We need the loose cover on top of a household cleaning robot. It hides the dust bin, the power switch and the screws, and the owner lifts it at the rear edge with a fingernail.

Datum: centre of its round seat, x forward, z = 0 on the seat.
- Recess: 325 mm across, rim 2.5 mm high. Nothing may stand above 4 mm.
- A notch for the fingernail, 20 mm wide at y 0, runs from x −158 out through the rim, 1.3 mm below the seat.
- Four wells, 9.6 mm across, at x ±102, y ±102. In each lies a 6 × 3 mm magnet, its face 1.7 mm below the seat.
- A three-spoke start button at x 104 (spokes 38 mm long, 8 mm wide, one pointing back) rises to z 3.
- A switch lever at x 93, y 16 needs 1 mm of room over 11 × 18 mm.
- The bin's lid, from x −47.5 to 3.5 and y −36 to 70.5, ends 2 mm below the seat.

It is the face that buyers see. 200,000 a year.

The owner must open it without tools, and the wells already hold magnets, so the cover gets four matching ones, glued into bosses. The bosses are 9 mm across, 0.3 mm clear all round in their wells, and so they also locate the cover. They end 0.2 mm short of the magnets' faces, so that magnet meets magnet. Above each magnet 1.7 mm of skin remains.

The plate is a disc of 324 mm, 3 mm thick, with 0.5 mm of gap to the rim. It stands 0.5 mm above the rim, and that last bit of its edge is bevelled. The button's opening is 0.4 mm larger on each side. A pocket 1 mm deep clears the switch lever.

It is moulded in PC-ABS. The visible face should carry no gate mark, so the gate is on the underside, on a stud at x −8. The stud is 1.5 mm high and stays 0.5 mm above the bin's lid.

The model, in CadQuery:

```python
"""Top cover. Heights are measured from the floor: the seat, the brief's z = 0, is at z = 95 (ROOF)."""

from math import cos, hypot, pi, radians, sin
import cadquery as cq

SHELL = 3.0
CEILING = 92
TOP = 98
ROOF = CEILING + SHELL
LID_R = 162
MAGNETS, MAGNET_Z = [(x, y) for x in (-102, 102) for y in (-102, 102)], 93.3
LID_SPRUE = (-8, 0)
BUTTON_X, SPOKE, SPOKE_W = 104, 38, 8
POWER_KEY = (-11, 16)


def polar(r, angle, centre=(0, 0)):
    return centre[0] + r * cos(radians(angle)), centre[1] + r * sin(radians(angle))


def discs(d, places, start, end):
    return cq.Workplane("XY").workplane(offset=start).pushPoints(places).circle(d / 2).extrude(end - start)


def spokes(length, width, start, end):
    """The three-spoke outline of the button."""
    corners = []
    for a in (60, 180, 300):
        corners.append(polar(width / 2 / sin(pi / 3), a - 60))
        corners += [polar(width / 2, a + s, polar(length, a)) for s in (-90, 90)]
    return (
        cq.Workplane("XY")
        .workplane(offset=start)
        .polyline(corners)
        .close()
        .extrude(end - start)
        .edges("|Z")
        .filter(lambda e: hypot(e.Center().x, e.Center().y) > length - 0.1)
        .fillet(width / 3)
        .edges("|Z")
        .filter(lambda e: hypot(e.Center().x, e.Center().y) < length / 2)
        .fillet(3)
    )


def power_hole(start, end):
    return (
        cq.Workplane("XY")
        .box(11, 18, end - start, centered=(True, True, False))
        .edges("|Z")
        .fillet(3)
        .translate((BUTTON_X + POWER_KEY[0], POWER_KEY[1], start))
    )


def make_top_cover():
    lid = (
        cq.Workplane("XZ")
        .polyline([(0, TOP), (LID_R - 0.6, TOP), (LID_R - 0.03, TOP - 0.5), (LID_R, ROOF), (0, ROOF)])
        .close()
        .revolve(360, (0, 0), (0, 1))
    )
    lid = lid.union(discs(9, MAGNETS, MAGNET_Z + 0.2, ROOF + 1))
    lid = lid.union(discs(4.4, [LID_SPRUE], MAGNET_Z + 0.2, ROOF + 1))
    lid = lid.cut(discs(6.1, MAGNETS, CEILING, MAGNET_Z + 3))
    lid = lid.cut(spokes(SPOKE + 0.4, SPOKE_W + 0.8, ROOF, TOP + 1).translate((BUTTON_X, 0, 0)))
    return lid.cut(power_hole(ROOF - 1, ROOF + 1))  # over the power switch's lever


result = make_top_cover()
```
